Behind the cabinet of a resin dosing machine stands a tall mast that holds four hoses. This part ties the mast's foot to the cabinet.

- Cabinet side: the flat rear face of a horizontal 40 x 40 x 2 steel tube. Take this face as y = 0 and the tube's underside as z = 0.
- Mast side: the front face of an upright 40 x 40 x 2 steel tube at y = 75 mm, which begins at z = 0.
- Both faces are 40 mm wide or high, and parallel.
- The hoses pull 50 N forward or back, 835 mm above the middle of the joint. Two side rails of the same tube are welded to the mast's side, one at the height of the joint and one 290 mm above it.
- The joint is permanent and is coated with the frame.
- One per machine, 120 a year.

If the mast pivoted freely about the upper side rail, its foot would push or pull with 50 × (835 − 290) / 290 = 94 N. On the 300 mm² or so of a 40 x 40 x 2 tube that is 0.3 MPa. But the welded foot also resists tilting, and that bends the arm. With no help from the side rails it would take 50 × 835 = 41,750 N mm. On the tube's section modulus of about 3500 mm³ that is 12 MPa, still far below the 235 MPa at which S235 yields. Strength does not decide the section; the joints do.

I use the same S235 tube as its neighbours. Its ends are as large as the faces that they meet, so it can be welded all round and holds the mast against twisting as well. A flat bar would carry the 94 N but would leave the twisting to the side rails.

The piece is 75 mm long and sawn square at both ends, with no holes. Its length alone sets the mast's distance from the cabinet, so the saw stop is the only setting that matters. It can be cut from the frame's offcuts.

CAD program (build123d, mm):

```python
"""Mast arm, drawn along x, which is the brief's y; its end at x = 0 meets the cabinet."""

from build123d import *

RIGHT = Vector(1, 0, 0)
CUT = Mode.SUBTRACT
DEPTH = 830
TUBE = 40
TUBE_WALL = 2
TUBE_R = 3
GUARD_L = 945


def outline(points, r=0):
    with BuildSketch() as shape:
        Polygon(*points, align=None)
        if r:
            fillet(shape.vertices(), r)
    return shape.sketch


def prism(section, plane, length, mode=Mode.ADD):
    extrude(plane * section, length, dir=plane.z_dir, mode=mode)


def side_view(x):
    """The plane at x in which sections are drawn as y and z."""
    return Plane.YZ.offset(x)


def tube(length, size=TUBE, mitres=(False, False)):
    """Square tube along x; a mitre leaves the side at y = 0 long."""
    with BuildSketch(side_view(0)) as section:
        with Locations((size / 2, size / 2)):
            RectangleRounded(size, size, TUBE_R)
            RectangleRounded(size - 2 * TUBE_WALL, size - 2 * TUBE_WALL, TUBE_R - TUBE_WALL, mode=CUT)
    extrude(section.sketch, length, dir=RIGHT)
    for mitred, end, inward in zip(mitres, (0, length), (1, -1)):
        if mitred:
            waste = outline([(end - inward, -1), (end + inward * (size + 1), size + 1), (end - inward, size + 1)])
            prism(waste, Plane.XY.offset(-1), size + 2, CUT)


length = GUARD_L - TUBE - DEPTH
size = TUBE
mitres = (False, False)

with BuildPart() as part:
    tube(length, size, mitres)

result = part.part
```
